Eight countersunk M3 screws sit round each wrist connection of the robot arm. I want them hidden and kept free of dust, yet a technician must get at them without tools.

The screws lie in an 80 mm collar, 10 mm wide, their centres 5.2 mm from its free end. At the other end the collar steps up to the 84 mm housing, or in one place to an 81 mm tool flange. The cover may stand up to 1 mm proud of the housing, and it must roll back over it for service and return to size. It gets wiped with damp cloths and touched by hands. Four per arm, 2,000 a year.

A plain elastic ring does this without any fastener. EPDM stands damp cloths and ageing, and the ring is simple to mould.

The bore is moulded at 78.4 mm, 2 % under the collar, so the ring grips by its own tension. To reach the screws it is rolled back onto the 84 mm housing. That is a stretch of 84 / 78.4, or 7 %, which rubber takes and recovers from.

It is 10 mm wide and fills the collar from the step to the free end, so all the screw heads lie under it. The outside is moulded at 84 mm, which makes the wall 2.8 mm. Stretched onto the collar, the ring stands about 0.8 mm proud of the housing, inside the limit. Both outer edges have a 0.3 mm chamfer.

CAD program (CadQuery, mm):

```python
"""Small band."""

import cadquery as cq

EDGE = 0.3
d = 84
band = 10
BAND_THICKNESS = 2
BAND_STRETCH = 0.02  # a band is drawn as moulded, its bore this much under its collar

collar = d - 2 * BAND_THICKNESS
bore = collar * (1 - BAND_STRETCH)

result = (
    cq.Workplane("XY")
    .circle(d / 2)
    .extrude(-band)
    .edges("%CIRCLE")
    .chamfer(EDGE)
    .faces(">Z")
    .workplane()
    .hole(bore)
)
```
